This piece carries the upper die of a crimping press and passes 595 kN into two uprights. Datum: die axis at mid-length, -z toward the cap, mm.
- Die: half-round, 81.94 across, 68 long in y. Its retaining plates sit at z -7 on M4 screws at (±45, ±8).
- Uprights: 88 apart, with a 104 bore. It enters crosswise, then turns 90° under their shoulders, which start at radius 52: z -40, sloping 20°, and z -21, sloping 30°, in grooves 117 and 116 across. They yield at 1,180 MPa.
- Cap: underside z -54, with a groove 65.3 wide and 9.5 deep; M6 screws at (±12, ±30).
- Die latch at y -22: a 5 thick finger on a 3 mm pin at x 10.1, z -43.8; an 8 mm button hole at x 23.7, z -44.8; a 4 mm spring behind the finger.
400 a year.

Each upright takes 297 kN. One row of lugs would bear on about 285 mm² a side, or 1,040 MPa, too near the shoulders' yield. Two rows nearly halve that.

I turn the piece from 42CrMo4 bar, mill it, harden it to 45 HRC and grind lugs and seat. The lugs are 112.5 mm across, with a neck of 100 mm between the rows, one of 98 mm on the cap's side, and 4 mm root radii against cracking. The lower lugs' rim is rounded 1.5 mm, so that they bear on the shoulder and not in the groove's corner.

Flats 68 mm apart let it pass between the uprights. At the back a tongue, 65 mm wide and 108 mm long, fits the cap's groove; its ends rest on the uprights while the cap lies crosswise. The finger's slot is sawn from inside the seat with a disc cutter.

The part in CadQuery (millimetres):

```python
"""Die holder."""

from math import cos, radians, sin, tan
import cadquery as cq

EDGE, CHAMFER = 0.5, 1
BODY_H = 230
BORE = 104
FLOOR_T = 26
LOCK = [(216, 20, 117, 4, 98), (197, 30, 116, 5, 100)]
ROOT_W, LUG_R, LUG_D, LUG_PLAY = 5, 4, 112.5, 0.4
LUG_RIM_R = 1.5  # keeps the lower lugs' rim out of their groove's corner, so that they bear on the shoulder
STROKE = 32
DIE_D = 82
DIE_L = 68
HORN_DROP = 7
FLAT_DEPTH, FLAT_R = 51, 2
RETAINER_SCREWS = [(45, -8), (45, 8)]
HOLDER_LATCH = 13
PIVOT_R = 45
PIVOT_D = 3
PUNCH_D, PUNCH_L = 4, 40  # the pin is driven out from behind
BUTTON_AT = (13, -4)
BUTTON_HOLE = 8
COLLAR_L = 6
BUTTON_STROKE = 2.8
LATCH_Y, SLOT_W, SLOT_R, SLOT_CUTTER, SLOT_SWEEP = -22, 5.3, 52, 32, 16
FINGER_T = 5
FINGER_BACK = -3
LATCH_SPRING_X, LATCH_SPRING_HOLE = -9, 4.2
LATCH_SPRING = dict(wire=0.5, outer=4, active_coils=5, free_length=9.5, fitted_length=7.5, ends="closed")
RAM_L = 118
NECK_D, TONGUE_D, TONGUE_W, TONGUE_H = 103.6, 108, 65, 9.5  # the tongue's ends rest on the uprights while the cap lies crosswise
TONGUE_R = 3
TONGUE_RELIEF = 1.5  # under the cap, beside the tongue; it leaves a web above the flats
CAP_R = 2
HOLDER_SCREWS = [(-12, -30), (12, -30), (12, 30), (-12, 30)]
LEG_H = 52
PITCH = {4: 0.7, 6: 1, 8: 1.25}
CORE = {4: 3.3, 6: 5, 8: 6.8}
TAPPED = {4: 8, 6: 11.5, 8: 13}
DRILLED = {d: TAPPED[d] + 2 * PITCH[d] for d in TAPPED}
FLOOR_Z = LEG_H + FLOOR_T
LOWER_DIE_Z = FLOOR_Z + RAM_L
UPPER_DIE_Z = LOWER_DIE_Z + STROKE
CAP_Z = LEG_H + BODY_H
HOLDER_L = CAP_Z + TONGUE_H - UPPER_DIE_Z
BUTTON_BACK = -FINGER_T / 2 - COLLAR_L
BUTTON_FLOOR = LATCH_Y - BUTTON_BACK + BUTTON_STROKE


def turned(*profile):
    """A turned piece, from the (radius, height) points of its half section; a third number rounds that corner."""
    points = [corner[:2] for corner in profile]
    section = cq.Sketch().polygon([*points, points[0]])
    for r, z, radius in [corner for corner in profile if len(corner) == 3]:
        section = section.reset().vertices(cq.selectors.NearestToPointSelector((r, z, 0))).fillet(radius)
    return cq.Workplane("XZ").placeSketch(section.reset()).revolve(360, (0, 0, 0), (0, 1, 0))


def point(d, angle=140):
    """The length of a drill's point."""
    return d / 2 / tan(radians(angle / 2))


def blind(d, depth, angle=140):
    return turned((0, 0), (d / 2, 0), (d / 2, -depth), (0, -depth - point(d, angle)))


def tapped(d, depth, core, drilled, angle=140):
    return turned((0, 0), (d / 2, 0), (d / 2, -depth), (core / 2, -depth), (core / 2, -drilled), (0, -drilled - point(core, angle)))


def metric(d, angle=140):
    return tapped(d, TAPPED[d], CORE[d], DRILLED[d], angle)


def flank(r, height, slope):
    """The height of a shoulder at this radius."""
    return height - (r - BORE / 2) * tan(radians(slope))


def latch_room(angle):
    """Slot, pivot, button and spring of the latch, drawn upright and then swung to their angle."""
    s, c = sin(radians(SLOT_SWEEP)), cos(radians(SLOT_SWEEP))
    outer, inner = SLOT_R, SLOT_R - SLOT_CUTTER
    slot = (  # the finger's slot, sawn from inside the seat
        cq.Workplane("XZ", origin=(0, LATCH_Y, 0))
        .moveTo(-outer * s, -outer * c)
        .threePointArc((0, -outer), (outer * s, -outer * c))
        .tangentArcPoint((inner * s, -inner * c), relative=False)
        .threePointArc((0, -inner), (-inner * s, -inner * c))
        .tangentArcPoint((-outer * s, -outer * c), relative=False)
        .close()
        .extrude(SLOT_W / 2, both=True)
    )
    pivot = cq.Workplane("XZ", origin=(0, 0, -PIVOT_R)).circle(PIVOT_D / 2).extrude(DIE_L / 2, both=True)
    punch_hole = (
        blind(PUNCH_D, PUNCH_L, 118)
        .rotate((0, 0, 0), (1, 0, 0), -90)
        .translate((0, DIE_L / 2, -PIVOT_R))
    )
    button = (
        cq.Workplane("XZ", origin=(BUTTON_AT[0], BUTTON_FLOOR, BUTTON_AT[1] - PIVOT_R))
        .circle(BUTTON_HOLE / 2)
        .extrude(DIE_L)
    )
    spring_hole = blind(LATCH_SPRING_HOLE, LATCH_SPRING["fitted_length"], 118).translate(
        (LATCH_SPRING_X, LATCH_Y, FINGER_BACK - PIVOT_R)
    )
    room = slot.union(pivot).union(punch_hole).union(button).union(spring_hole)
    return room.rotate((0, 0, 0), (0, 1, 0), -angle)


def die_seat(angle):
    """What is cut from the holder: flats, seat, room for the latch, and the retainers' threads."""
    m4 = metric(4)
    flats = (
        cq.Workplane("YZ")
        .pushPoints([(side * DIE_L, DIE_L / 2 - FLAT_DEPTH) for side in (-1, 1)])
        .rect(DIE_L, DIE_L)
        .extrude(LUG_D, both=True)
        .edges("|X")
        .fillet(FLAT_R)
    )
    r, end = DIE_D / 2, DIE_L / 2
    seat = (
        cq.Workplane("XY")
        .polyline([(0, -end), (r + CHAMFER, -end), (r, -end + CHAMFER), (r, end), (0, end)])
        .close()
        .revolve(360, (0, 0, 0), (0, 1, 0))
    )
    cut = flats.union(seat).union(latch_room(angle))
    for x, y in RETAINER_SCREWS:
        for side in (-1, 1):
            cut = cut.union(m4.translate((side * x, y, -HORN_DROP)))
    return cut


def holder_lugs():
    """From the neck to the rim of the lower lugs. Two round roots stand beside the uprights, where one plain neck would yield."""
    r, rim, profile = NECK_D / 2, LUG_D / 2, []
    for height, slope, _, _, d in LOCK:
        root, edge = (UPPER_DIE_Z - LEG_H + LUG_PLAY - flank(x, height, slope) for x in (d / 2, rim))
        profile += [(r, root - ROOT_W - r + d / 2), (d / 2, root - ROOT_W, LUG_R), (d / 2, root, LUG_R), (rim, edge)]
        r = rim
    return [*profile[:-1], (rim, edge, LUG_RIM_R), (rim, -HORN_DROP - CHAMFER)]


tongue, lug, back, seat, m6 = TONGUE_D / 2, LUG_D / 2, -HOLDER_L, die_seat(HOLDER_LATCH), metric(6)
holder = turned((0, back), (tongue - EDGE, back), (tongue, back + EDGE), (tongue, back + TONGUE_H), (NECK_D / 2, back + TONGUE_H), *holder_lugs(),
                (lug - CHAMFER, -HORN_DROP), (0, -HORN_DROP))

# sides of the tongue
sides = (
    cq.Workplane("XZ")
    .pushPoints([(side * (TONGUE_W + tongue) / 2, back + TONGUE_H + TONGUE_RELIEF - tongue / 2) for side in (-1, 1)])
    .rect(tongue, tongue)
    .extrude(tongue, both=True)
    .edges("|Y")
    .fillet(TONGUE_R)
)
corners = (
    cq.Workplane("XZ")
    .pushPoints([(side * TONGUE_W / 2, back) for side in (-1, 1)])
    .polygon(4, 2 * CAP_R)
    .extrude(tongue, both=True)
)
holder = holder.cut(sides).cut(corners).cut(seat)

screw_hole = m6.rotate((0, 0, 0), (1, 0, 0), 180)
for x, y in HOLDER_SCREWS:
    holder = holder.cut(screw_hole.translate((x, y, back)))

result = holder
```
